Four equal columns hold up the reach drive of a wafer robot on a carrier that turns with it. The two reducers, one below and one above, must stay in line without adjustment. At 150 robots a year that makes 600 columns.

- Place: on a 66 mm radius round the turn axis, at 45°, 135°, 225° and 315°.
- Lower plate: 10 mm thick, with a Ø10 seat 3 mm deep in its top and a countersunk M5 hole behind it.
- Upper plate: 8 mm thick, its underside 100 mm above the lower plate's top, with a Ø10 hole right through. A spacer on top fills 2.5 mm of that hole, and an M5 screw comes down through the spacer.
- Room: stay within 80 mm of the turn axis. A motor fills x 31 to 71, y ±20 mm.
- Load: at its end stop the carrier sees up to 145 N m about its axis, or 550 N sideways on each column.
- Air, 15 to 50 °C.

Alignment comes from two things here: equal lengths, which keep the plates parallel, and round registers, which keep them concentric. Both are natural to a lathe, so each column is turned from 6061-T6 bar and anodised.

The shoulders are 100 mm apart. Beyond each is a spigot of Ø9.96 x 2.5 mm, which enters the Ø10 seat with 0.04 mm of play. In the upper plate it leaves room for the spacer's spigot. The screws alone wouldn't locate it closely enough, since they have clearance in their holes.

The body is Ø14. With both ends held square, 550 N over half the length gives 27.5 N m at the shoulders. There the M5 hole leaves a section modulus of 265 mm³, so the stress is 27,500 / 265 = 104 MPa, against about 275 MPa at yield.

Each end has an M5 thread 15 mm deep. Both ends are alike, so a column can't be fitted upside down. Such a blow may open the screwed joints for a moment; to be tested.

The model, in OpenSCAD:

```openscad
// Carrier pillar.

$fn = 96;
eps = 0.01;

THREAD = 5;
PITCH = 0.8;
SLIP = 0.02;  // off the radius of a spigot
PILLAR_D = 14;
PILLAR_H = 100;
// spigots of pillars and spacers, which keep both reducers in line
REGISTER_D = 10;
REGISTER_H = 2.5;
CHAMFER = 0.3;

// Down from z = 0.
module drill(d, depth) {
    translate([0, 0, -depth])
        cylinder(d = d, h = depth + eps);
}

// Blind threads, with the core drill three pitches deeper.
module tap(m, pitch, depth) {
    drill(m, depth);
    drill(m - pitch, depth + 3 * pitch);
}

// Its shoulders lie on z = 0 and z = height, with a spigot beyond each.
module pillar_section(height) {
    r = PILLAR_D / 2;
    spigot = REGISTER_D / 2 - SLIP;
    c = CHAMFER;
    polygon([
        [0, -REGISTER_H],
        [spigot - c, -REGISTER_H],
        [spigot, -REGISTER_H + c],
        [spigot, 0],
        [r - c, 0],
        [r, c],
        [r, height - c],
        [r - c, height],
        [spigot, height],
        [spigot, height + REGISTER_H - c],
        [spigot - c, height + REGISTER_H],
        [0, height + REGISTER_H]
    ]);
}

module pillar() {
    difference() {
        rotate_extrude()
            pillar_section(PILLAR_H);
        translate([0, 0, PILLAR_H + REGISTER_H])
            tap(THREAD, PITCH, 15);
        translate([0, 0, -REGISTER_H])
            rotate([180, 0, 0])
                tap(THREAD, PITCH, 15);
    }
}

pillar();
```
